Connects the output of a hollow reducer to a flexible disc that turns a robot's turret. Datum: the reducer's axis, with z = 0 on its output face.

- Output: centring recess 40 mm, 1 deep; twelve M4 threads on 57 mm, one of them at 29°. Its face is 75 mm across; the reducer's fixed case around it, 90 mm across, ends at z = -1, and nothing that turns may touch it.
- Disc: 97 mm outside, 67 inside, lying on 1 mm washers whose undersides are at z = 8. Fixed here by M5 x 10 screws on 82 mm at 0°, 120° and 240°, their heads seated at z = 10.5.
- At 60°, 180° and 300° on the same circle, screws of the next part hang through the disc. Their heads, with 10 mm washers, reach down to z = 3 and must stay free as the disc flexes.
- A cable tube centres here with a 36.95 mm pilot, 2 mm long. Its 65 mm flange lies on top and shares the M4 screws.
- Torque 39 N m, peak 80, both ways. In air. 150 a year.

The part is a round plate with tight centring on both sides, so I turn it from a slice of 6061 tube: 97 mm across, like the disc, and 8 mm thick. The pilot, its face and the bore come from one chucking, which keeps reducer and cable tube on one axis. The pilot is 39.98 mm and 0.8 high, so it does not touch the recess's floor. The bore is 37 mm.

At the peak each M5 screw passes on 80/(3 x 0.041) = 650 N, and friction under a tight screw carries that. The threads run through the full 8 mm. The plate turns 1 mm above the reducer's case, and the screws end at z = 0.5, inside it; 12 mm screws would reach z = -1.5 and grind on the case.

Three 11 mm holes between them clear the neighbour's screw heads and washers, with 0.5 mm all round for the disc's movement. They leave 2 mm of wall at the rim. Twelve 4.5 mm holes take the shared screws into the reducer.

The part in build123d (millimetres):

```python
"""Drive flange. The foot of the disc coupling; its pilot centres in the recess of the reducer's output."""

import math
from build123d import *

UP = (0, 0, 1)
BELOW = (Align.CENTER, Align.CENTER, Align.MAX)


def polar(radius, angle):
    return radius * math.cos(math.radians(angle)), radius * math.sin(math.radians(angle))


def bolt_circle(diameter, count, start=0):
    return [polar(diameter / 2, start + 360 * k / count) for k in range(count)]


CLEAR = {3: 3.4, 4: 4.5, 5: 5.5, 6: 6.6, 8: 9}
SLIP = 0.02
EASE = 0.3
FRAME_H = 550
CASTOR_H = 70
BASE_T = 12
RUBBER_T = 2
TOP_T = 10
Z_BASE = CASTOR_H + BASE_T
Z_FRAME = Z_BASE + FRAME_H
Z_FLANGE = Z_FRAME + RUBBER_T + TOP_T
ROBOT_TURN = -31
OUTPUT_RECESS = 40
OUTPUT_PILOT_H = 0.8
OUTPUT_HOLES = bolt_circle(57, 12)
HUB_T = 8
HUB_BORE = 37
COUPLING_D = 97
COUPLING_CIRCLE = 82
HEAD_ROOM = 11
HUB_STUDS, TUBE_STUDS = bolt_circle(COUPLING_CIRCLE, 3), bolt_circle(COUPLING_CIRCLE, 3, 60)  # where the disc is screwed to this flange, and to the next part


def facing(point, way):
    """A place on a face that looks that way."""
    return Plane(point, z_dir=way).location


def spots(points, z, way=UP, frame=Location()):
    return [frame * facing((x, y, z), way) for x, y in points]


def outline(points, plane=Plane.XY):
    """A closed outline; a third number rounds that corner."""
    with BuildSketch(plane) as sketch:
        area = sum(a[0] * b[1] - b[0] * a[1] for a, b in zip(points, points[1:] + points[:1]))
        Polygon(*[p[:2] for p in (points if area > 0 else points[::-1])], align=None)
        for u, v, radius in (p for p in points if len(p) == 3):
            fillet(sketch.vertices().sort_by_distance((u, v, 0))[0], radius)
    return sketch.sketch


def section(points):
    """Half a section to revolve, as (radius, height)."""
    return outline(points, Plane.XZ)


def drill(places, d, depth):
    with Locations(*places):
        Cylinder(d / 2, depth, align=BELOW, mode=Mode.SUBTRACT)


ROBOT = Pos(0, 0, Z_FLANGE) * Rot(0, 0, ROBOT_TURN)
TURRET = Pos(0, 0, Z_FLANGE) * Rot(0, 0, -90)


def coupling_holes(tapped, cleared, top):
    """A disc is screwed to three tapped holes; the heads of its other three screws stand free in the holes between."""
    drill(spots(tapped, top), 5, top)
    drill(spots(cleared, top), HEAD_ROOM, top)


bore, pilot, r = HUB_BORE / 2, (OUTPUT_RECESS - SLIP) / 2, COUPLING_D / 2
with BuildPart() as flange:
    revolve(section([(bore, -OUTPUT_PILOT_H), (pilot, -OUTPUT_PILOT_H), (pilot, 0), (r, 0), (r, HUB_T), (bore + EASE, HUB_T), (bore, HUB_T - EASE)]), Axis.Z)
    drill(spots(OUTPUT_HOLES, HUB_T, frame=TURRET.inverse() * ROBOT), CLEAR[4], HUB_T)
    coupling_holes(HUB_STUDS, TUBE_STUDS, HUB_T)

result = flange.part
```
